Two wound electrode cores have to be slid into a bare aluminium can and never touch it. This part goes between them. Heights are from the face the cores stand on, plan positions from its centre.

- Cores: together 168 x 64 mm, 190 high, with round ends; they swell to about 69 mm across in use.
- Can: 171.66 x 70.1 mm inside, its floor at -0.6 mm with a 1.5 mm radius round it.
- Above the cores: a PP insulator, 170 x 66 mm with 2.5 mm corners, its edge from 199.1 to 200.7 mm high. The part is fixed to this edge and hangs from it during insertion.
- Below: a spacer with 4 mm wide channels that bring electrolyte to fourteen points, at x = 0, ±24, ±48 and ±72, y = ±16. It must get through to the cores there.
- Resists carbonate electrolyte for ten years.
- 2,000,000 a year.

I want no open seam at the foot, where the cores' weight rests, so this is one sheet of 0.1 mm PP film, die-cut flat and folded up as a U. The corners are pleated shut, and the edges lap by 15 mm on the narrow faces, with the floor's end flaps folded up over them. PP resists the electrolyte and can be heat-tacked to the PP insulator.

Inside it measures 170 x 66 mm, like the insulator, and it ends at 199.9 mm, halfway up that edge. Even over the laps it clears the can by 0.5 mm at each end, and by almost 2 mm at the broad sides. It comes closest at the foot, where the folds of the end flaps clear the radius round the can's floor by just under 0.2 mm.

When the cores swell past 66 mm the film can follow. Its girth is about 468 mm, and the swollen cores with their round ends need about 444.

Fourteen 4 mm holes in the floor meet the spacer's channels, one row under the middle of each core.

The model, in CadQuery:

```python
"""Core sleeve."""

import cadquery as cq

SHOULDER = 204.5
FILM, LAYER = 0.1, 0.11  # its thickness, and the pitch of its layers where they lap
LAP = 15
RAMP = 0.5
FLAP_W, FLAP_H, FLAP_FOLD = 47, 42, 10
PATCH_T = 0.3
WALL = 0.7
LID_T = 2
LID_TOP = SHOULDER - PATCH_T - FILM
LID_Z = LID_TOP - LID_T
LINER_L = 170
LINER_W = 66
LINER_T = 1.6
LINER_R = 2.5
CORE_T = 32
CREASE_R = 0.1  # inside the floor's folds
SPACER_T = 0.5
WICK_D = 4
WICK_PITCH = 24
WICK_N = 7
SPACER_Z = FILM + WALL
SLEEVE_Z = SPACER_Z + SPACER_T + FILM
SLEEVE = LINER_L, LINER_W, LID_Z - LINER_T / 2 - SLEEVE_Z, LINER_R, CREASE_R


def skin(length, width, height, corner, fold):
    """Film round a box."""
    outer, inner = (
        cq.Workplane("XY", origin=(0, 0, -grow))
        .box(length + 2 * grow, width + 2 * grow, height + grow, centered=(True, True, False))
        .edges("|Z")
        .fillet(corner + grow)
        .faces("<Z")
        .edges()
        .fillet(fold + grow)
        for grow in (FILM, 0)
    )
    return outer.cut(inner)


def folded_film(length, width, height, corner, fold):
    """One sheet, folded under the floor, pleated shut at the corners and lapped on both narrow faces."""
    end, flat = length / 2, width / 2 - corner

    # the floor's ends, folded up over the laps
    side = [(flat, -FILM), (flat, fold), (FLAP_W / 2, FLAP_FOLD), (FLAP_W / 2, FLAP_H)]
    outline = (
        cq.Workplane("YZ")
        .polyline(side + [(-y, z) for y, z in reversed(side)])
        .close()
        .extrude(length, both=True)
    )
    flaps = skin(length + 4 * LAYER, width, height, corner, fold).intersect(outline)

    def both_ends(points):
        return (
            cq.Workplane("XY", origin=(0, 0, fold))
            .polyline(points)
            .close()
            .extrude(height - fold)
            .mirror("YZ", union=True)
        )

    gap = [(end + x, LAP / 2 + y) for x, y in ((0, 0), (FILM, 0), (FILM, RAMP), (0, RAMP))]
    under = [(end, LAP / 2 + RAMP), (end + LAYER, LAP / 2), (end + LAYER, -LAP / 2)]
    lap = under + [(x + FILM, y) for x, y in reversed(under)]
    return (
        skin(length, width, height, corner, fold)  # the pleats are drawn one film thick
        .cut(both_ends(gap))
        .union(both_ends(lap))  # the rear edge climbs over the front one
        .union(flaps)
    )


def sleeve_holes():
    return (
        cq.Workplane("XY")
        .rarray(WICK_PITCH, CORE_T, WICK_N, 2)
        .circle(WICK_D / 2)
        .extrude(-FILM)
    )


sleeve = folded_film(*SLEEVE).cut(sleeve_holes())

result = sleeve
```
